200 times a year, a plate closes the motor end of a covered screw slide and holds a NEMA 23 stepper of 0.65 kg and 0.9 N m in line with the screw. With y from the slide's centre line and z from the table, the motor's axis is at z 30; its 5 mm flange has a 38.1 mm pilot and M4 × 10 screws 47.14 mm apart each way. The base's end has M5 threads at y ±39, z 7.5, and 3 mm dowels at y ±14, z 4. The bellows span y -78 to 66 up to z 69, with M3 screws at y -72, -6 and 60, z 65, and y -72 and 60, z 11, and their 6 mm rods end 3.5 mm deep at y ±46, z 47. An M16 × 1.5 signal inlet sits at y -51, z 33. A block for a drag chain, 10 mm high, from y 71 to 111, is held by M3 screws at y 75.5 and 106.5, z 5.

Motor and screw must share an axis, so pilot bore and dowel holes are machined in one piece of aluminium, milled rather than laser-cut. The bore is 38.2 mm for the 38.1 mm pilot, with a lead-in on the motor's side. The dowel holes are reamed 0.03 mm over size to slip on, and the motor's flange covers them, so the dowels cannot come out.

The M4 screws reach 5 mm past the flange. A 6 mm plate gives them that much thread and keeps their tips 1 mm off the base.

The outline fills the bellows' end and runs on as a toe, 10 mm high, to y 111, so the chain's block needs no bracket of its own. Its M3 screws and the M5 screws to the base are countersunk and leave the outer face flat. The rods' seats are blind, 6.1 mm wide.

The part in FreeCAD (millimetres):

```python
"""Motor plate."""

import math
import FreeCAD as App
import Part
from FreeCAD import Vector

FORE = Vector(1, 0, 0)
AFT = Vector(-1, 0, 0)
LEAD_IN = 0.5  # chamfer at bores and spigots
CLEARANCE = {3: 3.4, 4: 4.5, 5: 5.5, 6: 6.6}
SUNK_HEAD = {3: (6.72, 2), 5: (11.2, 3), 6: (13.44, 4)}  # ISO 10642: diameter, key
DOWEL_SLIP = 0.03  # a dowel is pressed into one piece and slips into the others


def both(v):
    return (-v, v)


SPAN = 440
DRIVEN_Y = SPAN / 2
AXIS_Z = 30
COVER_W, COVER_H = 132, 69
SENSOR_ROOM = 12  # the driven cover is wider on its inner side
DRIVEN_COVER_W = COVER_W + SENSOR_ROOM
FLOOR_Z = 8
SEAT_Z = 15
BLOCK_H = 28
CARRIAGE_T = 10
SADDLE_T = 17
SADDLE_Z = SEAT_Z + BLOCK_H
CARRIAGE_Z = SADDLE_Z + SADDLE_T
EAR_R = 3.5
MOTOR_PLATE_T = 6
FRAME_INSET = 6
FRAME_TOP_Z = CARRIAGE_Z + CARRIAGE_T / 2
FRAME_LOW_Z = 11
ROD_Y = 46
ROD_Z = 47
ROD_SEAT_D = 6.1
ROD_SEAT_DEPTH = 3.5
MOTOR_SQUARE = 47.14
MOTOR_PILOT = 38.1
MOTOR_SCREWS = [(y, z) for y in both(MOTOR_SQUARE / 2) for z in both(MOTOR_SQUARE / 2)]
PILOT_BORE = MOTOR_PILOT + 0.1
MOTOR_PLATE_SCREWS = [(y, SEAT_Z / 2) for y in both(39)]
MOTOR_DOWELS, MOTOR_DOWEL = [(y, FLOOR_Z / 2) for y in both(14)], (3, 12)
SOCKET_THREAD = 16
SENSOR_SOCKET = (-51, 33)  # leaves 15 for fingers between a plug's ring and the motor
LOWER_CHAIN_Y = 311
SHELF_W = 40
SHELF_Z = 10
SHELF_Y = LOWER_CHAIN_Y - DRIVEN_Y
SHELF_SCREWS = [(SHELF_Y + y, SHELF_Z / 2) for y in both(15.5)]


def frame_screws(width):
    """Y and Z of a bellows frame's screws: three along its top, then one in each leg."""
    y = width / 2 - FRAME_INSET
    return [(-y, FRAME_TOP_Z), (0, FRAME_TOP_Z), (y, FRAME_TOP_Z), (-y, FRAME_LOW_Z), (y, FRAME_LOW_Z)]


def straight(diameter, out, mouths, depth):
    """Cutters for plain holes; out points out of the face that holds their mouths."""
    return [Part.makeCylinder(diameter / 2, depth, Vector(*at), -out) for at in mouths]


def countersunk(size, out, mouths, depth):
    """Cutters for countersunk screws of this size."""
    head_r, r = SUNK_HEAD[size][0] / 2, CLEARANCE[size] / 2
    sink = head_r - r
    cutters = []
    for at in mouths:
        mouth = Vector(*at)
        head = Part.makeCone(head_r, r, sink, mouth, -out)
        shank = Part.makeCylinder(r, depth - sink, mouth - out * sink, -out)
        cutters.append(head.fuse(shank))
    return cutters


def bellows_holes(width, thickness, inward):
    """The bellows' threads and the rods' seats in an end plate's inner face; Y counts from the slide's middle."""
    x = thickness if inward == FORE else 0
    return [*straight(3, inward, [(x, y + (COVER_W - width) / 2, z) for y, z in frame_screws(width)], thickness),
            *straight(ROD_SEAT_D, inward, [(x, y, ROD_Z) for y in both(ROD_Y)], ROD_SEAT_DEPTH)]


MOTOR_TOE_HOLES = countersunk(3, FORE, [(MOTOR_PLATE_T, y, z) for y, z in SHELF_SCREWS], MOTOR_PLATE_T)
MOTOR_TAPS = straight(4, FORE, [(MOTOR_PLATE_T, y, AXIS_Z + z) for y, z in MOTOR_SCREWS], MOTOR_PLATE_T)  # NEMA 23
MOTOR_PLATE_SCREW_HOLES = countersunk(5, FORE, [(MOTOR_PLATE_T, y, z) for y, z in MOTOR_PLATE_SCREWS], MOTOR_PLATE_T)
MOTOR_PLATE_HOLES = [
    *MOTOR_TAPS, *MOTOR_PLATE_SCREW_HOLES, *MOTOR_TOE_HOLES, *bellows_holes(DRIVEN_COVER_W, MOTOR_PLATE_T, AFT),
    *straight(MOTOR_DOWEL[0] + DOWEL_SLIP, FORE, [(MOTOR_PLATE_T, y, z) for y, z in MOTOR_DOWELS], MOTOR_PLATE_T),
    *straight(SOCKET_THREAD, FORE, [(MOTOR_PLATE_T, *SENSOR_SOCKET)], MOTOR_PLATE_T),
]


def motor_end():
    """The plate's outline in the YZ plane, with the shelf's toe and the fillet above it."""
    left, right = COVER_W / 2 - DRIVEN_COVER_W, COVER_W / 2
    toe = SHELF_Y + SHELF_W / 2
    start = Vector(0, right, SHELF_Z + EAR_R)
    end = Vector(0, right + EAR_R, SHELF_Z)
    sides = Part.makePolygon([
        start,
        Vector(0, right, COVER_H),
        Vector(0, left, COVER_H),
        Vector(0, left, 0),
        Vector(0, toe, 0),
        Vector(0, toe, SHELF_Z),
        end,
    ])
    k = EAR_R * (1 - math.sqrt(0.5))
    fillet = Part.Arc(end, Vector(0, right + k, SHELF_Z + k), start).toShape()
    return Part.Face(Part.Wire([*sides.Edges, fillet]))


def bore(x0, x1, d, z=0):
    """Cutter for a bore along X at height z, with its lead-in at x1."""
    straight_l = x1 - x0 - LEAD_IN
    wall = Part.makeCylinder(d / 2, straight_l, Vector(x0, 0, z), FORE)
    lead_in = Part.makeCone(d / 2, d / 2 + LEAD_IN, LEAD_IN, Vector(x0 + straight_l, 0, z), FORE)
    return wall.fuse(lead_in)


part = motor_end().extrude(FORE * MOTOR_PLATE_T)
part = part.cut(bore(0, MOTOR_PLATE_T, PILOT_BORE, AXIS_Z))
for hole in MOTOR_PLATE_HOLES:
    part = part.cut(hole)

result = part
Part.show(result)
```
